- Lower half of an exoskeleton's adjustable shank, between the upper shank bar and the ankle joint.
- Datum: knee axis for heights, at the shortest setting; the floor of the upper bar's groove for depth inward.
- Upper bar: groove 24.2 mm wide and 3 deep, from 134 to 255 mm below the knee; its upper end is closed, with 6.5 mm corners. Two M6 screws at 180 and 225 mm reach 15.4 mm in from the groove floor.
- Ankle joint: seat 24.1 mm wide, from 292 to 333 mm, its face 35 mm inward of the datum; M6 threads at 302 and 322 mm, for M6×30 screws.
- Calf cuff: on this part's inner face. Two M6 screws, 195 and 210 mm below the knee at every length, reach 8 mm in.
- Shank length: 400, 415 or 430 mm, by lowering this part.
- Load: 1,200 N upward at the foot, 90 mm inward of the datum, at every step.
- Sweat, knocks.
- Four a year.

The foot's load bends the bar sideways. To its mid-plane the lever is 81 mm, so it carries 97 N m. The groove and the ankle's seat fix the width at 24 mm, which leaves the thickness to find. With 18 mm, the section through an M6 thread has 972 mm³ and sees 100 MPa, acceptable for 7075-T6 at every step.

Six M6 threads, 15 mm apart, run from 150 to 225 mm below the knee. The upper bar's screws are 45 mm apart, three pitches, so both find a thread at all three lengths. The threads run right through, and the two between those screws take the calf cuff from the inner face.

The ankle's seat lies further in than the groove, so the bar steps 17 mm inward between 264 and 285 mm, with 9 mm fillets. Below that, two 6.6 mm holes take the ankle's screws, which reach 12 mm into the joint.

The stepped side view is milled in one set-up. The bar is then turned over and faced, and drilled in a jig.

CAD program (CadQuery, mm):

```python
"""Lower bar, at the shortest setting: y runs up from the knee axis, z outward. The floor of the upper bar's groove lies at z = -3."""

import math
import cadquery as cq

CLEAR = {3: 3.4, 4: 4.5, 5: 5.5, 6: 6.6, 8: 9}
SLIDE_W, SLIDE_Z, SLIDE_ENDS, SLIDE_CRANK, SLIDE_KNEE = 24, (-21, -3), (-332, -141), 17, (-285, -264)
SLIDE_HOLES = [-150 - 15 * k for k in range(6)]  # shank length 400 to 430
ANKLE_SCREWS = (-302, -322)


def top(z):
    return cq.Workplane("XY", origin=(0, 0, z))


def holes(face, places, d, depth):
    return face.pushPoints(places).circle(d / 2).extrude(-depth)


def cranked(ends, faces, knee, shift, width):
    """A bar that runs down between two faces, and shifts between the two heights of its knee, inward if shift is negative."""
    (low, high), (inner, outer) = ends, faces
    lag = math.copysign((outer - inner) * 0.4, shift)
    side = [
        (high, inner),
        (high, outer),
        (knee[1] + lag / 2, outer),
        (knee[0] + lag / 2, outer + shift),
        (low, outer + shift),
        (low, inner + shift),
        (knee[0] - lag / 2, inner + shift),
        (knee[1] - lag / 2, inner),
    ]
    return (
        cq.Workplane("YZ")
        .polyline(side)
        .close()
        .extrude(width / 2, both=True)
        .edges("|X")
        .edges("not (<Y or >Y)")
        .fillet(9)
    )


bar = (
    cranked(SLIDE_ENDS, SLIDE_Z, SLIDE_KNEE, -SLIDE_CRANK, SLIDE_W)
    .cut(holes(top(SLIDE_Z[1]), [(0, y) for y in SLIDE_HOLES], 6, SLIDE_Z[1] - SLIDE_Z[0]))
    .cut(holes(top(SLIDE_Z[1] - SLIDE_CRANK), [(0, y) for y in ANKLE_SCREWS], CLEAR[6], SLIDE_Z[1] - SLIDE_Z[0]))
)

result = bar
```
